The housing of a robot joint carries gear, motor and the next link. We need 900 a year, for indoor use.

Heights run along the joint axis from the output flange's outer face.

- Output flange: 112 mm across, turning below 6 mm. Its twelve M4 screws, on a 102 mm circle, must come out through the housing toward the cap, one at a time.
- Clamp ring: 106 mm across, 7 to 12.5, with twelve M4 threads on a 98 mm circle and a 3 mm pin between two of them. Eight screws from inside the housing draw it against the bearing.
- Output bearing: 90 mm outside, 12.5 to 25.5.
- Gear cup: turns inside 64 mm, from 29 up.
- Gear ring: 85 mm across, 51 to 61, sixteen M4 screws on a 75 mm circle. The motor centres on its upper half, with a 105 mm flange. Four M4 bolts go through that flange and the housing into the clamp ring's other threads.
- Next link: at the side, axis at 66, face 67 mm out; 88 mm spigot 3 mm long, twelve M4 screws on 102 mm, a 3 mm dowel 48 mm from the side axis.
- Cap: from 116 on the axis, rising 16° toward the side.

Bearing and gear ring must be in line within 0.025 mm. Peak torque is 157 N m, and wiring runs from under the cap to the side.

The shape is a T, a 115 mm barrel with a 113 mm branch. The branch is 104 mm wide inside, behind an 88 mm mouth, so no steel core could be drawn out of it. Gravity die casting in A356 with a sand core makes that hollow, and 900 a year carry the die.

Walls are 4 mm in the barrel and 4.5 mm in the branch. Casting sets them, not load: 157 N m gives about 2 MPa of shear in the barrel. T6 treatment strengthens the many M4 threads.

A thick wall inside the barrel holds the bearing and gear seats. The 90 mm and 85 mm seats are bored on the lathe to stay in line. The gear ring's seat is only 5 mm deep, half the ring, and leaves the other half to centre the motor. Just below the gear ring a 67 mm bore clears the gear cup.

The part in CadQuery (millimetres):

```python
"""Large housing."""

import math
import cadquery as cq

d, top = 115, 141  # barrel; crown of the cap
branch_d, branch_z, branch_x, blend = 113, 66, 67, 9
seam_z, seam_slope = 116, 16  # the cap's seam rises toward the branch
tick = (8, 3)  # length and pitch of the zero marks
flange_t = 6
face_m, face_n, face_pcd = 4, 12, 102  # screw ring between modules and links
spigot, dowel_r, face_tap = 88, 48, 9.5
bore, branch_bore, branch_back, barrel = 107, 104, 54.5, 115  # as cast
ring_d = 106  # outer clamp ring
roller, roller_z = (60, 90, 13), 12.5
clamp_pcd, clamp_n, clamp_z = 98, 12, 32.5
tie_angle = 0
shoulder, shoulder_z, cup_room = 80, 38, 67
spline, spline_w, spline_z = 85, 10, 51
spline_pcd, spline_n, spline_screw = 75, 16, 16
can_flange = 105
NIP = 0.15
TICK_W = 1
TICK_DEPTH = 0.3
RUN_GAP = 0.5
SPIGOT_L = 3
DOWEL = 3
DOWEL_L = 8
STOCK, CORE_PRINT, LEAD_IN = 2, 14, 0.4  # the castings' machining stock, core prints and chamfers
PITCH, CLEAR, SINK = 0.7, 4.5, 7.5  # M4

face_z = flange_t + RUN_GAP
roller_top = roller_z + roller[2]
shelf_z = spline_z + spline_w / 2
pitch, clamp_pitch = 360 / face_n, 360 / clamp_n
ties = [tie_angle + 90 * k for k in range(4)]
clamps = [a for a in (clamp_pitch * k for k in range(clamp_n)) if a not in ties]


def polar(r, angle):
    return (r * math.cos(math.radians(angle)), r * math.sin(math.radians(angle)))


def slope(angle):
    return math.tan(math.radians(angle))


def chamfered(section):
    """The corners (radius, z) of a turned section given as (diameter, z) or (diameter, z, chamfer)."""
    points, corners = [cq.Vector(p[0] / 2, p[1]) for p in section], []
    for k, p in enumerate(points):
        if len(section[k]) > 2:
            corners += [p + (points[n % len(points)] - p).normalized() * section[k][2] for n in (k - 1, k + 1)]
        else:
            corners.append(p)
    return [(p.x, p.y) for p in corners]


def turned(plane, section):
    return cq.Workplane(plane).polyline(chamfered(section)).close().revolve(360, (0, 0), (0, 1))


def level(z):
    return cq.Workplane("XY", origin=(0, 0, z))


def branch(z=0):
    """The branch's face, z pointing out of it."""
    return cq.Workplane(cq.Plane(origin=(branch_x + z, 0, branch_z), xDir=(0, 0, -1), normal=(1, 0, 0)))


def tapped(points, depth):
    thread = points.circle(face_m / 2).extrude(-depth)
    return thread.union(points.circle((face_m - PITCH) / 2).extrude(-(depth + 2.5 * PITCH)))


def housing_skin():
    """Barrel and branch with their blend, longer than the piece at all three ends."""
    return (
        cq.Workplane(cq.Plane(origin=(0, 0, -20), xDir=(-1, 0, 0), normal=(0, 0, 1)))
        .cylinder(top + 40, d / 2, centered=(True, True, False))
        .union(branch(-branch_x).cylinder(branch_x + 10, branch_d / 2, centered=(True, True, False)))
        .edges("%BSPLINE")
        .fillet(blend)
    )


def housing_room(past=CORE_PRINT):
    """The cored hollow, which runs on past the three mouths"""
    front, waist, mouth = roller[1] - 2 * STOCK, cup_room - 2 * STOCK, spigot - 2 * STOCK
    shelf = shelf_z + STOCK
    across = cq.Plane(origin=(branch_x, 0, branch_z), xDir=(0, 0, -1), normal=(0, -1, 0))
    upright = cq.Plane(origin=(0, 0, 0), xDir=(-1, 0, 0), normal=(0, 1, 0))
    side = turned(across, [(0, 5 - branch_x), (branch_bore, 5 - branch_x), (branch_bore, branch_back - branch_x, 3),
                           (mouth, branch_back + 1 - branch_x, 1.5), (mouth, past), (0, past + 2)])
    wall = turned(upright, [(0, 0), (barrel, 0), (barrel, shelf + 5), (barrel / 2, shelf + 6.5), (0, shelf + 6.5)])  # wall of the gear room
    hollow = turned(upright, [(0, -past - 2), (front, -past), (front, roller_top - 2 * STOCK, 2), (waist, shoulder_z - STOCK), (waist, shelf - 1),
                              (bore, shelf, 3), (bore, top + past / 2), (0, top + past / 2 + 2)])
    return side.cut(wall).union(hollow)


def housing_bores():
    """(diameter, from, to) of the clamp ring's recess, bearing seat, shoulder, cup room, spline seat and shelf."""
    return [(ring_d, face_z, roller_z + NIP), (roller[1], roller_z + NIP, roller_top), (shoulder, roller_top, shoulder_z),
            (cup_room, shoulder_z, spline_z), (spline, spline_z, shelf_z), (can_flange + 1, shelf_z, shelf_z + 8)]


# the piece between the output face, the branch's face and the cap's seam
extent = (
    cq.Workplane("XZ")
    .polyline([(-d, face_z), (branch_x, face_z), (branch_x, seam_z + branch_x * slope(seam_slope)), (-d, seam_z - d * slope(seam_slope))])
    .close()
    .extrude(d, both=True)
)
part = housing_skin().intersect(extent).cut(housing_room())

for diameter, low, high in housing_bores():
    part = part.cut(level(low).circle(diameter / 2).extrude(high - low))
part = part.cut(branch().circle(spigot / 2).extrude(-(SPIGOT_L + 1)))

# lead-in chamfers of the bearing seat and the spigot's seat
part = part.cut(cq.Workplane(obj=cq.Solid.makeCone(
    roller[1] / 2 + LEAD_IN, roller[1] / 2, LEAD_IN, cq.Vector(0, 0, roller_z + NIP), cq.Vector(0, 0, 1))))
part = part.cut(cq.Workplane(obj=cq.Solid.makeCone(
    spigot / 2 + LEAD_IN, spigot / 2, LEAD_IN, cq.Vector(branch_x, 0, branch_z), cq.Vector(-1, 0, 0))))

# clamp screws and their heads
part = part.cut(level(roller_z).polarArray(clamp_pcd / 2, 0, 360, clamp_n).circle(CLEAR / 2).extrude(shelf_z - roller_z))
part = part.cut(level(clamp_z).pushPoints([polar(clamp_pcd / 2, a) for a in clamps]).circle((SINK - 0.1) / 2).extrude(shelf_z - clamp_z))

# The pin that clocks the outer clamp ring in the housing
part = part.cut(level(roller_z).pushPoints([polar(clamp_pcd / 2, 180 - clamp_pitch / 2)]).circle((DOWEL + 0.2) / 2).extrude(4))

# With the cap off and the brake released, each flange screw is turned under this way and drawn through it, so a module comes off whole
service_way = [polar(face_pcd / 2, -clamp_pitch / 2)]
part = part.cut(level(face_z).pushPoints(service_way).circle(SINK / 2).extrude(shelf_z + 8 - face_z))
part = part.cut(level(top - 5).pushPoints(service_way).circle(SINK / 2).extrude(-(top + 3 - branch_z - branch_bore / 2)))

part = part.cut(tapped(level(spline_z).polarArray(spline_pcd / 2, 15, 360, spline_n), spline_screw - spline_w + 1.2))

# The screw ring and dowel hole of a face that takes a flange or a collar.
part = part.cut(tapped(branch().polarArray(face_pcd / 2, pitch / 2, 360, face_n), face_tap))
part = part.cut(branch().pushPoints([polar(dowel_r, pitch / 5)]).circle(DOWEL / 2).extrude(-(DOWEL_L - 2.5)))

# Three ticks at the output end and three at the branch, on each side
length, tick_pitch = tick
slot_l = 2 * (length + TICK_W) + TICK_W
for side in (1, -1):
    part = part.cut(
        cq.Workplane("XZ", origin=(0, side * d / 2, 0))
        .pushPoints([(k, face_z - TICK_W) for k in (-tick_pitch, 0, tick_pitch)])
        .slot2D(slot_l, TICK_W, 90)
        .extrude(TICK_DEPTH, both=True)
    )
    part = part.cut(
        cq.Workplane("XZ", origin=(0, side * branch_d / 2, 0))
        .pushPoints([(branch_x + TICK_W, branch_z + k) for k in (-tick_pitch, 0, tick_pitch)])
        .slot2D(slot_l, TICK_W)
        .extrude(TICK_DEPTH, both=True)
    )

result = part
```
